A fan's supply cable leaves its cast terminal chamber through an open channel with hard edges. Please design the piece that protects the cable there and fills the channel; 20,000 a year.

Take the channel's floor and the fan's axis as datums. The channel is 12 mm wide at its floor and opens 2° on each side. It runs straight outward from the chamber's wall, at 44 mm radius, to the casting's rim at 66 mm. The cable is round, 8.1 mm, with its centre 6 mm above the floor. From 50 mm radius outward a mounting bracket lies across the channel at 12 mm height. Inside 46 mm radius a cover closes it at 20.5 mm; between the two the casting's wall rises to 23 mm. A separate clamp takes the cable's pull, but this piece must not slip out either way. The clamp's seat stands in the chamber and reaches to 40.25 mm from the axis. Air is −20 to 70 °C, sometimes damp.

The piece has to give a little round the cable and stay put without fasteners. EPDM rubber keeps its spring at −20 °C and stands damp, and it is press-moulded between two mould halves round a pin that forms the 8.1 mm cable hole.

The body copies the channel, 12 mm wide at the floor with the same 2° flare, so it drops in from the open side. Its top is stepped: 12 mm high under the bracket, 22.5 mm where the casting's wall rises and 20.5 mm under the cover. Bracket and cover then keep it in.

Along the cable it is trapped by its two ends. A lip 16 mm wide and 1.5 mm thick sits inside the chamber wall, and a nose 18 mm wide and 5 mm long sits outside the rim. Both are wider than the channel. The nose stays at 12 mm height to clear the bracket, and its outer edges are rounded by 1 mm.

The model, in FreeCAD:

```python
"""Grommet. Keeps the cable off the channel's edges; the open motor has no seal.

x runs outward along the cable from the fan's axis. The channel's floor is at z = -23 and its open side faces -z,
so heights above the floor run downwards here.
"""

import math

import FreeCAD as App
import Part
from FreeCAD import Vector

FLANGE_D = 132
MOUNT_Z = -35
DRAFT = 2
STEP_D, STEP_Z = 100, -46  # centres the fan in the bracket
CHAMBER_R = 44
FLOOR_Z = -23
CHANNEL_W = 12
CABLE_D, CABLE_Z, NOSE_W, NOSE_L = 8.1, -29, 18, 5
COVER_D = 92
COVER_T = 2.5
COVER_Z = STEP_Z + COVER_T

inner, outer = CHAMBER_R - 3.5, FLANGE_D / 2 + 0.2

points = [(inner, FLOOR_Z), (inner, COVER_Z), (COVER_D / 2 + 0.5, COVER_Z), (COVER_D / 2 + 0.5, STEP_Z + 0.5), (STEP_D / 2 - 0.5, STEP_Z + 0.5),
          (STEP_D / 2 - 0.5, MOUNT_Z), (outer, MOUNT_Z), (outer, FLOOR_Z), (inner, FLOOR_Z)]
profile = Part.Face(Part.makePolygon([Vector(x, -CHANNEL_W, z) for x, z in points]))
grommet = profile.extrude(Vector(0, 2 * CHANNEL_W, 0))

# the channel's section widens downwards by the draft
top = CHANNEL_W / 2
bottom = top + (FLOOR_Z - STEP_Z) * math.tan(math.radians(DRAFT))
section = Part.Face(Part.makePolygon([Vector(0, -top, FLOOR_Z), Vector(0, -bottom, STEP_Z), Vector(0, bottom, STEP_Z),
                                      Vector(0, top, FLOOR_Z), Vector(0, -top, FLOOR_Z)]))
grommet = grommet.common(section.extrude(Vector(FLANGE_D, 0, 0)))

height = FLOOR_Z - MOUNT_Z
for x, length, width in ((inner, 1.5, NOSE_W - 2), (outer, NOSE_L, NOSE_W)):  # a lip inside the wall, the nose outside
    pad = Part.makeBox(length, width, height, Vector(x, -width / 2, CABLE_Z - height / 2))
    pad = pad.makeFillet(1.5, [e for e in pad.Edges if abs(e.Length - length) < 1e-6])
    grommet = grommet.fuse(pad)
grommet = grommet.removeSplitter()

nose_edges = [e for e in grommet.Edges if abs(e.CenterOfMass.x - (outer + NOSE_L)) < 1e-5]
grommet = grommet.makeFillet(1, nose_edges)

grommet = grommet.cut(Part.makeCylinder(CABLE_D / 2, FLANGE_D, Vector(0, 0, CABLE_Z), Vector(1, 0, 0)))

result = grommet
Part.show(result)
```
